- Purpose: stand the front right corner of a small quadcopter on the ground.
- Datum: rotor axis at the underside of the motor pod; x outward, y forward, z up; mm.
- The ground lies at z −29.5.
- The pod's underside is flat at z 0 and reaches x 11.3.
- One 1.7 x 6 screw comes down through the pod's 1 mm floor at (4.8, 1.3).
- A 1.5 hole in the pod at (8.9, −0.3) is free for location.
- Load: 10 N pushing the foot rearward at the ground.
- Used outdoors on hard floors and grass, dry, 10 to 40 °C.
- Quantity: 200,000 a year.

The 10 N at the ground acts on a 29.5 mm lever, so the top of the leg must resist 295 N mm.

The leg is a tapered blade, 9.6 x 5.8 mm at the pod and 8.4 x 2.8 mm at the ground. It is moulded in ABS and hollowed from behind to walls of 1.1 mm. Near the top this channel has a section modulus of about 17 mm³, so its open edges see about 17 MPa. The sole is about 1.5 mm thick with bevelled edges. A small hole pierces the 1.1 mm front wall at mid-height. It has no boss round it: one of 8 mm would fill the hollow from wall to wall and leave about 3 mm of solid ABS on each side of the hole, nearly three times the walls, so the front would show a sink mark and the part would cool slowly. The section modulus at the hole is about 9 mm³, and the open edges there see 10 x 16.1/9 = 18 MPa.

One screw holds it, and a 1.4 mm peg keeps it from turning. The load tips the leg about its rear edge, 3 mm from the screw, so the screw pulls with 295/3 = 98 N. It therefore gets a boss with a pilot 5.6 mm deep, and its grip should be tested.

Pilot and peg stand square to the hollow, so the mould needs one slide.

The part in CadQuery (millimetres):

```python
"""Right leg. Drawn as the left one, with y rearward, and mirrored at the end to y forward."""

import math
import cadquery as cq

WALL = 1.0
PLATE = 1.1
DRAFT = 0.7
SLOPE = math.tan(math.radians(DRAFT))
LARGE_PILOT = 1.35
FRONT_Z = 29.5
LONG_PILOT = 5.6
LEG_TOP, LEG_TIP = (0.4, 10, -4.1, 1.7), (1.4, 9.8, -4.4, -1.6)  # x from, x to, y front, y back
LEG_HOLE, LEG_HOLE_D, LEG_SCREW, LEG_PEG, LEG_PEG_D = (5.2, -13.4), 2.8, (4.8, -1.3), (8.9, 0.3), 1.4


def ruled(lower, upper):
    """A solid with straight sides between two closed rings of edges; flat sides stay planes."""
    faces = [cq.Face.makeFromWires(cq.Wire.assembleEdges(ring)) for ring in (lower, upper)]
    for a, b in zip(lower, upper):
        a0, a1, b0, b1 = a.startPoint(), a.endPoint(), b.startPoint(), b.endPoint()
        flat = a.geomType() == "LINE" and abs((a1 - a0).cross(b0 - a0).dot(b1 - b0)) < 1e-9
        if flat:
            faces.append(cq.Face.makeFromWires(cq.Wire.makePolygon([a0, a1, b1, b0], close=True)))
        else:
            faces.append(cq.Face.makeRuledSurface(a, b))
    return cq.Solid.makeSolid(cq.Shell.makeShell(faces))


def leg_form(inset=0):
    """A blade that leans forward, with its front corners rounded."""
    sections = []
    for (x0, x1, y0, y1), z, r in ((LEG_TOP, 0, 1.8), (LEG_TIP, -FRONT_Z, 1.2)):
        x0, x1, y0, y1, r = x0 + inset, x1 - inset, y0 + inset, y1 + inset, max(r - inset, 0.4)
        lean = 0.15
        mid = r * (0.5 - 0.28 / math.sqrt(2))  # the arcs bow out by 0.28 r
        corners = [(x0, y1), (x0 + lean, y0 + r), (x0 + lean + r, y0), (x1 - lean - r, y0), (x1 - lean, y0 + r), (x1, y1)]
        p = [cq.Vector(x, y, z) for x, y in corners]
        sections.append([
            cq.Edge.makeLine(p[0], p[1]),
            cq.Edge.makeThreePointArc(p[1], cq.Vector(x0 + lean + mid, y0 + mid, z), p[2]),
            cq.Edge.makeLine(p[2], p[3]),
            cq.Edge.makeThreePointArc(p[3], cq.Vector(x1 - lean - mid, y0 + mid, z), p[4]),
            cq.Edge.makeLine(p[4], p[5]),
            cq.Edge.makeLine(p[5], p[0]),
        ])
    return cq.Workplane(obj=ruled(*sections))


def leg():
    sole = 1.4
    # hollow from behind
    room_top, room_low = -PLATE - 0.2, sole - FRONT_Z
    room = (
        cq.Workplane("XZ", origin=(5, 5, (room_top + room_low) / 2))
        .rect(20, room_top - room_low)
        .extrude(12, taper=math.degrees(math.atan(0.02)))
    )
    boss_top, boss_low = 1, -LONG_PILOT - WALL
    boss = (
        cq.Workplane("ZX", origin=(LEG_SCREW[0], -7, (boss_top + boss_low) / 2))
        .rect(boss_top - boss_low + 2 * 0.12, 2 * (1.7 + 0.12))
        .extrude(12, taper=DRAFT)
    )
    body = leg_form().cut(leg_form(PLATE).intersect(room).cut(boss))

    # the hole pierces only the front wall; a boss round it would sink
    body = body.cut(
        cq.Solid.makeCone(
            LEG_HOLE_D / 2 - 0.15,
            LEG_HOLE_D / 2 + 0.05,
            12,
            cq.Vector(LEG_HOLE[0], 5, LEG_HOLE[1]),
            cq.Vector(0, -1, 0),
        )
    )

    peg_root, peg_top = -0.5, 1.8
    peg_high = peg_top - peg_root
    body = body.union(
        cq.Solid.makeCone(
            LEG_PEG_D / 2 + SLOPE * peg_high,
            LEG_PEG_D / 2,
            peg_high,
            cq.Vector(*LEG_PEG, peg_root),
            cq.Vector(0, 0, 1),
        )
    )

    pilot = cq.Workplane(origin=(*LEG_SCREW, -LONG_PILOT)).circle(LARGE_PILOT / 2).extrude(LONG_PILOT + 1)
    body = body.cut(pilot)

    return body.faces("<Z").edges("not >Y").chamfer(0.5)


result = leg().mirror("XZ")
```
